We need a piece that holds the inner side of a plastic gearmotor under a small robot's deck. There are two per robot, so 100 a year.

Measure from the gearbox's inner face and from the axle's height. Two M3 screws come through the gearbox 8.75 above and 8.75 below the axle and end 8.2 beyond that face. They take lock nuts, 5.5 across flats and 4.0 high including the nylon ring. No spanner reaches the nuts once the motor is in.

The deck is 3 thick, with its underside 11.25 above the axle, where the gearbox touches it. Your piece drops in from above through a slot 10.4 long, centred on the screws; the slot's width will follow your piece. Above the deck, the battery holder starts 7.5 behind the screw line.

A hand on the robot makes the overhung wheel pull this piece down with about 11 N. Storage reaches 50 °C.

A T shape does the holding: its head rests on the deck while the screws draw the gearbox against the stem. The head is 14 wide, which leaves 0.5 to the battery holder. The neck is 10.5 wide in the 10.4 slot, so it wedges and stays put before the motor arrives.

The nuts decide the thickness. They slide in from one edge into slots 5.6 wide, which stop them turning. A 2.6 floor takes the clamping force, a 4.2 slot holds the nut, and a 1 mm roof backs it while the screw enters the nylon ring. That makes 7.8, and the screw ends 0.4 beyond.

Printed flat in solid PETG, the slots open sideways and their roofs are short bridges. At a screw, the floor alone has 2.6 × 6.6 = 17 mm², so 11 N gives under 1 MPa of direct tension.

CAD program (CadQuery, mm):

```python
"""Inner tab."""

import math
import cadquery as cq

FIT = 0.2  # play on each side of a printed push fit
GRIP = 0.05  # interference on each side of a printed rib or neck that is pressed home
LEAD_IN = 0.4
M3_HOLE = 3.4
NUT_AF, NUT_H, NUT_COLLAR = 5.5, 2.4, 1.6  # ISO 10511 M3, locked by its nylon ring
WHEEL_D = 65
AXLE_Z = WHEEL_D / 2
GEARBOX_W = 22.5
GEARBOX_HOLE_PITCH = 17.5
DECK_T = 3
DECK_Z = AXLE_Z + GEARBOX_W / 2
DECK_TOP = DECK_Z + DECK_T
TAB_W, TAB_HEAD_W, TAB_HEAD_H, TAB_END, TAB_R = 10, 14, 3, 5, 1.5
TAB_SLOT_L = TAB_W + 2 * FIT
NUT_SLOT_FLOOR = 2.6
NUT_SLOT_ROOF = 1
NUT_SLOT_W, NUT_SLOT_H = NUT_AF + 0.1, NUT_H + NUT_COLLAR + FIT
INNER_TAB_T = NUT_SLOT_FLOOR + NUT_SLOT_H + NUT_SLOT_ROOF
PITCH = 2.54


def row(count, pitch=PITCH):
    """Even places about 0."""
    return [(k - (count - 1) / 2) * pitch for k in range(count)]


thickness = INNER_TAB_T

# A T whose neck wedges into the deck as its head seats; y = 0 is the height of the axle and z = 0 lies on the gearbox
# The screws' play lets the gearbox be set tight under the deck
head, end, neck = DECK_TOP - AXLE_Z, -GEARBOX_HOLE_PITCH / 2 - TAB_END, TAB_SLOT_L / 2 + GRIP
half = [(TAB_W / 2, end), (TAB_W / 2, head - DECK_T - 1.5), (neck, head - DECK_T), (neck, head), (TAB_HEAD_W / 2, head), (TAB_HEAD_W / 2, head + TAB_HEAD_H)]
screws = row(2, GEARBOX_HOLE_PITCH)
tab = (
    cq.Workplane("XY")
    .polyline(half + [(-x, y) for x, y in reversed(half)])
    .close()
    .extrude(thickness)
    .edges("|Z")
    .edges("<Y or >Y")
    .fillet(TAB_R)
    .faces("|Z")
    .edges()
    .chamfer(0.3)
    .faces(">Z")
    .workplane(origin=(0, 0, thickness))
    .pushPoints([(0, y) for y in screws])
    .hole(M3_HOLE)
)

# the nuts slide in from the edge, under a roof that backs them as the screws enter
slots = (
    cq.Workplane("XY", origin=(0, 0, NUT_SLOT_FLOOR))
    .pushPoints([(0, y) for y in screws])
    .polygon(6, NUT_SLOT_W / math.cos(math.pi / 6))
    .extrude(NUT_SLOT_H)
    .pushPoints([(TAB_W / 2, y) for y in screws])
    .rect(TAB_W, NUT_SLOT_W)
    .extrude(NUT_SLOT_H)
    .pushPoints([(TAB_W / 2, y) for y in screws])
    .polygon(4, NUT_SLOT_W + 2 * LEAD_IN)  # lead-in
    .extrude(NUT_SLOT_H)
)
# a rectangular opening leaves the roof as plain bridges
openings = (
    cq.Workplane("XY", origin=(0, 0, thickness))
    .pushPoints([(0, y) for y in screws])
    .rect(M3_HOLE, NUT_SLOT_W)
    .extrude(-NUT_SLOT_ROOF)
)

result = tab.cut(slots).cut(openings)
```
